A small classroom robot rests its nose on a 9.5 mm acetal ball, and this part holds that ball under the 1.6 mm circuit board that serves as chassis. Measured from the board's underside directly above the ball, the floor is 10.6 mm down, the board's front edge is 8.2 mm ahead, and two 3.7 mm holes lie 6.75 mm to either side, open to a screwdriver from above. The ball must roll in any direction among dust and hair, snap in by hand and stay in when the robot is lifted, and it pushes up with about 19 N when a child presses a card into the board; we need 20,000 a year.

The 19 N should go straight into the board, so the ball runs on a bridge that lies flat against it. The bridge is 1.6 mm thick and hollowed to 1.1 mm over the ball, which fills the 10.6 mm height exactly.

I mould the cup in PA6, which slides well on acetal and flexes. Two jaws, front and rear, close to about 8.9 mm below the ball's middle, so a 9.5 mm ball snaps past them. The jaws end 2.2 mm above the floor, and the open gap between them lets dirt out. Windows in the base let the mould's core form the inside of the jaws.

An ear on each side has a 3.6 mm spigot for the board's hole, so the screws needn't locate the cup. The ears are only 3 mm thick, too little for a good plastic thread. M2 nuts are therefore pressed into hexagonal pockets, where crush ribs hold them while the screws go in from above. The screws are M2x5 with 4.6 mm wafer heads, because an ordinary M2 head of 3.8 to 4 mm would hardly catch the rim of the board's 3.7 mm hole.

CAD program (CadQuery, mm):

```python
"""Caster cup."""

import math
import cadquery as cq

DRAFT = 1.0
BOARD_T = 1.6
M2_CLEAR = 2.2
M2_AF = 4.0
LEAD_IN = 0.3
TYRE_D = 34.4
MOTOR_H = 10.0
AXLE_Z = TYRE_D / 2
DECK = AXLE_Z - MOTOR_H / 2
BELLY = DECK - BOARD_T
CASTER_SCREW_X = 6.75
BALL_D = 9.5
CUP_D, CUP_BASE, CUP_DEPTH, CUP_GAP, BALL_PLAY = 12.0, 1.6, 8.4, 4.6, 0.15
LIP_DROP, LIP_WALL, JAW_FLARE = 2.1, 0.7, 1.5
CUP_EAR_D, CUP_EAR_H = 6.4, 3.0
SPIGOT_D = 3.6
SPIGOT_H = 1.2
NUT_CRUSH = 0.15
BALL_Z = BALL_D / 2 - BELLY
EARS = [(-CASTER_SCREW_X, 0), (CASTER_SCREW_X, 0)]


def lean(height, angle=DRAFT):
    return height * math.tan(math.radians(angle))


def nut_pocket():
    """A nut's pocket below the base, with a crush rib of 60 degrees on each flat."""
    flat = M2_AF / 2
    rib, corner = lean(NUT_CRUSH, 30), lean(flat, 30)
    points = []
    for i in range(6):
        c, s = math.cos(math.radians(60 * i)), math.sin(math.radians(60 * i))
        for x, y in [(flat, -rib), (flat - NUT_CRUSH, 0), (flat, rib), (flat, corner)]:
            points.append((x * c - y * s, x * s + y * c))
    return cq.Workplane("XY", origin=(0, 0, -CUP_BASE)).polyline(points).close().extrude(CUP_BASE - CUP_EAR_H)


def cup_room():
    """The ball's room in the cup from the top face down to the lips."""
    r = BALL_D / 2 + BALL_PLAY
    at = lambda drop: (math.sqrt(r**2 - drop**2), BALL_Z - drop)
    return (
        cq.Workplane("XZ")
        .moveTo(0, 0)
        .lineTo(r + lean(-BALL_Z), 0)
        .lineTo(*at(0))
        .threePointArc(at(LIP_DROP / 2), at(LIP_DROP))
        .lineTo(0, BALL_Z - LIP_DROP)
        .close()
        .revolve(360, (0, 0, 0), (0, 1, 0))
    )


def cup_gap():
    """The gap between the two jaws."""
    top, knee = CUP_GAP / 2, BALL_Z - 0.5
    middle = top + lean(-knee - CUP_BASE, 3)
    side = [(middle + JAW_FLARE, -BELLY), (middle + JAW_FLARE, -CUP_DEPTH), (middle, knee), (top, -CUP_BASE), (top, 0)]
    other = [(-y, z) for y, z in reversed(side)]
    return cq.Workplane("YZ").polyline(side + other).close().extrude(CUP_D, both=True)


r, lip = CUP_D / 2, math.sqrt((BALL_D / 2 + BALL_PLAY) ** 2 - LIP_DROP**2)
section = (
    cq.Sketch()
    .polygon([
        (0, 0),
        (0, BALL_Z - LIP_DROP),
        (lip, BALL_Z - LIP_DROP),
        (lip + 0.3, -CUP_DEPTH),
        (lip + 0.3 + LIP_WALL, -CUP_DEPTH),
        (r - lean(-BALL_Z + 1), BALL_Z - 1),
        (r, 0),
        (0, 0),
    ])
    .vertices(">>Y[-2]")
    .fillet(4)
)
gap = cup_gap()
cup = cq.Workplane("XZ").placeSketch(section).revolve(360, (0, 0, 0), (0, 1, 0)).cut(gap)

# The bridge on which the ball runs, and an ear with a captive nut at each end
cup = cup.union(cq.Workplane("XY").rect(2 * CASTER_SCREW_X, CUP_GAP).extrude(-CUP_BASE))
cup = cup.union(cq.Workplane("XY").pushPoints(EARS).circle(CUP_EAR_D / 2).extrude(-CUP_EAR_H, taper=DRAFT))

# Crush ribs on the pockets' flats grip the nuts, and a spigot on each ear locates the cup in the board
pocket = nut_pocket()
lead_in = cq.Workplane(
    obj=cq.Solid.makeCone(
        M2_AF / 2 + LEAD_IN - 0.1, M2_AF / 2 - LEAD_IN + 0.1, LEAD_IN + 0.1, cq.Vector(0, 0, -CUP_EAR_H)
    )
)
for x, y in EARS:
    cup = cup.cut(pocket.translate((x, y, 0))).cut(lead_in.translate((x, y, 0)))
cup = cup.union(cq.Workplane("XY").pushPoints(EARS).circle(SPIGOT_D / 2).extrude(SPIGOT_H))
cup = cup.faces(">Z").edges().chamfer(LEAD_IN)

# Each jaw is hollowed through a window in the base
cup = cup.cut(cup_room().cut(gap))
cup = cup.cut(cq.Workplane("XZ", origin=(0, 0, BALL_Z - BALL_PLAY)).sphere(BALL_D / 2 + BALL_PLAY))
cup = cup.faces(">Z").workplane(origin=(0, 0, SPIGOT_H)).pushPoints(EARS).hole(M2_CLEAR)

result = cup
```
